Three electronic units of a mobile robot share one carrier above its battery. It stands on four pillars and goes in from above, with the units screwed on afterwards.

Datum: the robot's axis at the height of the pillars' tops; y runs to the rear.

- Pillars, M4 tapped: x ±88, y -97 and 67.
- Computer, 150 × 96: M4 screws at x ±69, y -167 and -83.
- Motor driver, 154 × 96: M4 screws at x ±71, y -33 and 53.
- Circuit board, 204 × 104, centred at y 140: six M3 standoffs at x -80, 0 and 80, y 93 and 187.
- Frame posts, 16 across, at x ±105, y -190 and x ±118, y 188. Motor leads rise at x ±116.
- Battery, 140 wide, from y -110 to 80: top 8.8 below the datum, its strap 3.8 below.
- Drain cock at x -20: its handle spans y 193 to 219, with its top 4 below the datum.
- Units weigh about 1.5 kg; plugs are pushed in with up to 20 N at y 187.

Yearly need: 1,000.

With under 4 mm free above the strap, there is no room for ribs across the middle. The long sides run outside the battery and could be folded down, but a flat plate is stiff enough without, so the carrier stays flat and its thickness does the work. I laser-cut it from 2.28 mm aluminium 5052, which needs no coating indoors.

It measures 212 by 374. The width holds the 204 board and stays 4 clear of the rear posts and 10 inside the motor leads' line. The corners are rounded to 20.

The rear end reaches well past the pillars. Pushing a plug home with 20 N, 120 beyond them, bends it by 20 × 120² × 284 / (3 × 70,000 × 209) = 1.9 mm, and its edge by 2.0, which stays clear of the drain cock's handle, 4 below.

The units are screwed on from above with the battery underneath, so nobody can hold nuts. The plate gets 5.4 mm holes for M4 clinch nuts and 4.2 mm holes for clinched standoffs. The pillar holes are 4.5.

CAD program (CadQuery, mm):

```python
"""Board tray."""

import cadquery as cq

TRAY_T = 2.28
CLEAR = {3: 3.4, 4: 4.5, 5: 5.5, 6: 6.6, 8: 8.4}
CLINCH_HOLE, STANDOFF_HOLE = 5.4, 4.2  # for M4 and M3 clinch fasteners
BATTERY_Y = -15
STRAP_SCREW_X = 88
PILLARS = [(s * STRAP_SCREW_X, BATTERY_Y + y) for y in (-82, 82) for s in (1, -1)]
TRAY_W, TRAY_Y0, TRAY_Y1 = 212, -178, 196
COMPUTER_SIZE, COMPUTER_Y = (126, 96, 36), -125
DRIVER_SIZE, DRIVER_Y = (130, 96, 31), 10
UNIT_EAR = 12
COMPUTER_SCREWS = [(s * (COMPUTER_SIZE[0] + UNIT_EAR) / 2, COMPUTER_Y + y) for s in (1, -1) for y in (-42, 42)]
DRIVER_SCREWS = [(s * (DRIVER_SIZE[0] + UNIT_EAR) / 2, DRIVER_Y + y) for s in (1, -1) for y in (-43, 43)]
BASE_BOARD_Y = 140
BASE_BOARD_HOLES = [(x, y) for x in (-80, 0, 80) for y in (-47, 47)]


def shifted(spots, x=0, y=0):
    return [(u + x, v + y) for u, v in spots]


tray = (
    cq.Workplane("XY", origin=(0, (TRAY_Y0 + TRAY_Y1) / 2, 0))
    .rect(TRAY_W, TRAY_Y1 - TRAY_Y0)
    .extrude(TRAY_T)
    .edges("|Z")
    .fillet(20)
    .faces(">Z")
    .workplane(origin=(0, 0, TRAY_T))
    .pushPoints(PILLARS)
    .hole(CLEAR[4])
    .pushPoints(COMPUTER_SCREWS + DRIVER_SCREWS)
    .hole(CLINCH_HOLE)
    .pushPoints(shifted(BASE_BOARD_HOLES, y=BASE_BOARD_Y))
    .hole(STANDOFF_HOLE)
)

result = tray
```
